A furnace's circulating fan hangs from a motor that stands above the roof. Two equal beams cross the roof, one on each side of the motor, and carry the motor's seat.

Datum: the fan's axis and the top of the roof sheet.

- The beams' outer faces lie 125 from the axis.
- The motor's seat is a plate 220 long and 12 thick, with its top 83 above the roof. It is cut to fit between the beams.
- The motor comes in from above; its flange is 200 in diameter.
- A sheet cover lies on top, its underside at 106. Its folded ends are 966 apart inside. M5 screws from above hold it at 140 and 440 to either side of the axis, 111 out from it.
- The roof sheet is held at its two sides, 956 apart. With lining, motor and fan it puts about 300 N on the middle of each beam.
- The fan turns at 1400 rpm, so the beam must be stiff.
- 120 beams a year.

Each beam must stiffen a thin roof, hold the motor's seat and carry a cover. A channel folded from 3 mm S235 does all three: the lower flange is welded to the roof, the web takes the seat, and the upper flange carries the cover. Laser and press brake need no special tooling.

The channel is 106 high, which brings its top to the cover. Its second moment is about 570,000 mm⁴. With 300 N at mid-span, the moment is 300 x 956/4 = 71,700 N mm and the stress 71,700/10,750 = 7 MPa. It sags about 0.05 mm, so the fan stays in line.

The flanges point inward and are 22 wide. They end 103 from the axis, so the motor's flange, 100 in radius, passes with 3 to spare. Four holes of 7 in the upper flange locate M5 weld nuts. They lie midway between bend and edge, where the nuts sit flat. At 962 long, the beam leaves 2 at each end inside the cover.

CAD program (FreeCAD, mm):

```python
"""Bridge beam. The web lies on z = 0; +y is its top."""

import math

import FreeCAD as App
import Part
from FreeCAD import Vector

RIGHT = Vector(1, 0, 0)
BACK = Vector(0, 1, 0)
SIDES = (-1, 1)
BODY_H = 1040
BODY_Z0 = 630
BODY_Z1 = BODY_Z0 + BODY_H
FRAME_T = 3
SHEET = 2
ROOF_Z = BODY_Z1 + SHEET
BRIDGE_L, BRIDGE_W, BRIDGE_Z1 = 970, 250, 1780
BRIDGE_FLANGE = 22
BRIDGE_BEAM_H, BRIDGE_BEAM_L = BRIDGE_Z1 - SHEET - ROOF_Z, BRIDGE_L - 4 * SHEET
BRIDGE_SCREW_XS, BRIDGE_SCREW_Y = (140, 440), 111
WELD_NUT_HOLE = {5: 7}  # in the sheet


def channel(width, depth, t, x):
    """Section of a sheet with two edges folded up, inner radius t."""
    half = width / 2
    bend = half - 2 * t  # the bends' centres are at y = +-bend, z = 2 * t

    def line(y0, z0, y1, z1):
        return Part.LineSegment(Vector(x, y0, z0), Vector(x, y1, z1)).toShape()

    def arc(side, r):
        d = r * math.sqrt(0.5)
        return Part.Arc(
            Vector(x, side * (bend + r), 2 * t),
            Vector(x, side * (bend + d), 2 * t - d),
            Vector(x, side * bend, 2 * t - r),
        ).toShape()

    edges = [
        line(-half, depth, -half, 2 * t),
        arc(-1, 2 * t),
        line(-bend, 0, bend, 0),
        arc(1, 2 * t),
        line(half, 2 * t, half, depth),
        line(half, depth, half - t, depth),
        line(half - t, depth, half - t, 2 * t),
        arc(1, t),
        line(bend, t, -bend, t),
        arc(-1, t),
        line(-half + t, 2 * t, -half + t, depth),
        line(-half + t, depth, -half, depth),
    ]
    return Part.Face(Part.Wire(edges))


beam = channel(BRIDGE_BEAM_H, BRIDGE_FLANGE, FRAME_T, -BRIDGE_BEAM_L / 2).extrude(RIGHT * BRIDGE_BEAM_L)
holes = [
    Part.makeCylinder(
        WELD_NUT_HOLE[5] / 2,
        FRAME_T,
        Vector(side * x, BRIDGE_BEAM_H / 2 - FRAME_T, BRIDGE_W / 2 - BRIDGE_SCREW_Y),
        BACK,
    )
    for side in SIDES
    for x in BRIDGE_SCREW_XS
]
beam = beam.cut(holes)

result = beam
Part.show(result)
```
